- Closes the rear of a robot joint over its drive board and takes heat from it. Datum: housing's rear face, z = 0, rearward positive.
- Housing: 70 mm across; four M2 threads at radius 32 from 45 degrees; 2 mm dowel at 90 degrees, 3 proud. A 59.99 mm rim stands 1.3 proud and gives the centre.
- Board: 57 mm, rear face at z = 6.1, parts up to z = 9. Six transistors, 1.8 W together, tops at z = 7.1, centred at (0, 19.75); a 17 × 8.5 × 2 mm soft pad covers them and wants 0.5 mm of squeeze.
- Power sockets, 10.2 × 5.2 mm, at (±6.5, -21.2), tops at z = 13.5. Bus sockets, 14.5 × 4.25 mm, at (-16, ±8.2), tops at z = 10.3; their plugs' latches must stay free.
- A 13.2 mm tube turns in the middle, ending at z = 10.
- People set the joint down on its rear. Room to z = 20.
- 1,500 a year.

The sockets differ in height by 3.2 mm, and the joint must not stand on the taller pair. So the rear face is sunk to z = 10.5, just above the bus sockets, where their latches stay free. Four lugs, 5.5 mm wide, rise to z = 14, 0.5 mm past the power sockets. Between them the rim is relieved to z = 11.5.

It is turned from 6061 as a cup, then milled and anodised black. Inside, the ceiling at z = 8.6 squeezes the pad from 2 to 1.5 mm over the transistors. Elsewhere it is pocketed to z = 9.3 to clear the tallest parts, leaving 1.2 mm of wall.

A collar stays round the 14 mm hole, which clears the tube by 0.4 mm. The ports are 0.7 mm larger than the sockets on every side. Screw heads sink 3.5 mm into the rim, and a 60.1 mm bore centres the cover.

The model, in CadQuery:

```python
"""Rear cover."""

import math
import cadquery as cq

BODY_D = 70
EDGE, LEAD_IN, BEVEL = 0.2, 0.3, 0.5
CLEARANCE = {2: 2.2, 2.5: 2.7, 3: 3.2}  # ISO 273, fine
DOWEL_CLEARANCE = 2.1
FLANGE_T = 6
BOLT_R = 32  # the housing's M2 threads and dowel
OUTER_RING_W = 9
BRIM_T = 2
FIN_PITCH = 2.5
HOUSING_L = 34
STEP_Z = 18.5
SHIELD_T = 0.5
POST_H = 15.5
ENCODER_BOARD_T = 1
DRIVE_BOARD_T = 1.6
STANDOFF_H = 3
FET_H = 1
POWER_SOCKET, POWER_SOCKETS = (10.2, 5.2, 7.4), [(-6.5, -21.2), (6.5, -21.2)]  # Amass XT30UPB-M
BUS_SOCKET, BUS_SOCKETS = (14.5, 4.25, 4.2), [(-16, -8.2), (-16, 8.2)]  # JST GH, 9 ways: bus and stop, in and on
COVER_RIM_L, COVER_L, LUG_W, LUG_ANGLES = 11.5, 14, 5.5, (-15, -75)  # each lug has its opposite
COVER_BORE, COVER_WALL, COVER_HOLE_D = 58, 1.2, 14
DECK_D, DECK_Z = 57, 10.5  # the sunk rear face: the plugs' latches stand above it, and all sockets below the lugs
COVER_PILOT_D, COVER_PILOT_DEPTH, COVER_HAUNCH = 60.1, 7, 0.8
POCKET_D, COLLAR_D, PEDESTAL_W, PEDESTAL_Y, COVER_FILLET = 56, 17, 19, 15, 2.2
COVER_SCREWS, COVER_DOWEL, COVER_SINK_D, COVER_SINK = (BOLT_R, 4, 45), (BOLT_R, 1, 90), 4.2, 3.5
COVER_DOWEL_DEPTH, PORT_PLAY, PORT_R = 3.5, 0.7, 1.2
PAD, PAD_SQUEEZE = (17, 8.5, 2), 0.5
PORTS = [(POWER_SOCKET, POWER_SOCKETS), (BUS_SOCKET, BUS_SOCKETS)]
BRIM_AT = FLANGE_T + OUTER_RING_W
PLATE_AT = BRIM_AT + BRIM_T
HOUSING_AT = PLATE_AT + FIN_PITCH
SHIELD_AT = HOUSING_AT + STEP_Z
CARRIER_AT = SHIELD_AT + SHIELD_T
ENCODER_BOARD_AT = CARRIER_AT + POST_H
STANDOFF_AT = ENCODER_BOARD_AT + ENCODER_BOARD_T
DRIVE_BOARD_AT = STANDOFF_AT + STANDOFF_H
SOCKETS_AT = DRIVE_BOARD_AT + DRIVE_BOARD_T
PAD_AT = SOCKETS_AT + FET_H - PAD_SQUEEZE
COVER_AT = HOUSING_AT + HOUSING_L
CEILING_Z, POCKET_Z = PAD_AT + PAD[2] - COVER_AT, DECK_Z - COVER_WALL
COVER_OUTSIDE = [(BODY_D, 0, EDGE), (BODY_D, COVER_L, LEAD_IN)]
COVER_INSIDE = [
    (COVER_PILOT_D, 0, LEAD_IN), (COVER_PILOT_D, COVER_PILOT_DEPTH), (COVER_BORE, COVER_PILOT_DEPTH),
    (COVER_BORE, CEILING_Z, COVER_HAUNCH), (COVER_HOLE_D, CEILING_Z, LEAD_IN), (COVER_HOLE_D, DECK_Z, BEVEL),
    (DECK_D, DECK_Z), (DECK_D, COVER_L, LEAD_IN)]


def chamfered(profile):
    """The corners (diameter, z) of a closed profile, with its chamfers cut."""
    corners = []
    for k, (d, z, *size) in enumerate(profile):
        if not size:
            corners.append((d, z))
            continue
        for other in (profile[k - 1], profile[(k + 1) % len(profile)]):
            share = size[0] / math.hypot((other[0] - d) / 2, other[1] - z)
            corners.append((d + (other[0] - d) * share, z + (other[1] - z) * share))
    return corners


def turned(outside, inside):
    """A turned piece, revolved from its half section."""
    points = [(d / 2, z) for d, z in chamfered(outside + inside[::-1])]
    return cq.Workplane("XZ").polyline(points).close().revolve(360, (0, 0, 0), (0, 1, 0))


def drill(circle, d, z, depth):
    """Cylinders on a bolt circle, from z up, or down where the depth is negative."""
    radius, count, start = circle
    return (
        cq.Workplane("XY", origin=(0, 0, z))
        .polarArray(radius, start, 360, count)
        .circle(d / 2)
        .extrude(depth)
    )


def cover_pocket():
    """Headroom over the drive board; it leaves a collar round the tube and a pedestal over the MOSFETs."""
    plane = cq.Workplane("XY", origin=(0, 0, CEILING_Z))
    depth = POCKET_Z - CEILING_Z
    pedestal = plane.center(0, PEDESTAL_Y + POCKET_D / 2).rect(PEDESTAL_W, POCKET_D).extrude(depth)
    corners = cq.selectors.BoxSelector((-POCKET_D, PEDESTAL_Y / 2, 0), (POCKET_D, POCKET_D, COVER_L))
    return (
        plane.circle(POCKET_D / 2).extrude(depth)
        .cut(pedestal)
        .edges("|Z").edges(corners).fillet(COVER_FILLET)
        .cut(plane.circle(COLLAR_D / 2).extrude(depth))
    )


cover = turned(COVER_OUTSIDE, COVER_INSIDE)

rim = cq.Workplane("XY", origin=(0, 0, COVER_RIM_L))
between_lugs = rim.circle(BODY_D).extrude(COVER_L - COVER_RIM_L)
for angle in LUG_ANGLES:
    lugs = rim.rect(BODY_D + LUG_W, LUG_W).extrude(COVER_L - COVER_RIM_L)
    between_lugs = between_lugs.cut(lugs.rotate((0, 0, 0), (0, 0, 1), angle))
cover = cover.cut(between_lugs)

cover = cover.cut(cover_pocket())

for (length, width, _), places in PORTS:
    ports = (
        cq.Workplane("XY", origin=(0, 0, POCKET_Z))
        .pushPoints(places)
        .rect(length + 2 * PORT_PLAY, width + 2 * PORT_PLAY)
        .extrude(COVER_WALL)
        .edges("|Z").fillet(PORT_R)
    )
    cover = cover.cut(ports)

cover = (
    cover
    .cut(drill(COVER_SCREWS, CLEARANCE[2], 0, COVER_L))
    .cut(drill(COVER_SCREWS, COVER_SINK_D, COVER_RIM_L, -COVER_SINK))
    .cut(drill(COVER_DOWEL, DOWEL_CLEARANCE, 0, COVER_DOWEL_DEPTH))
)

result = cover
```
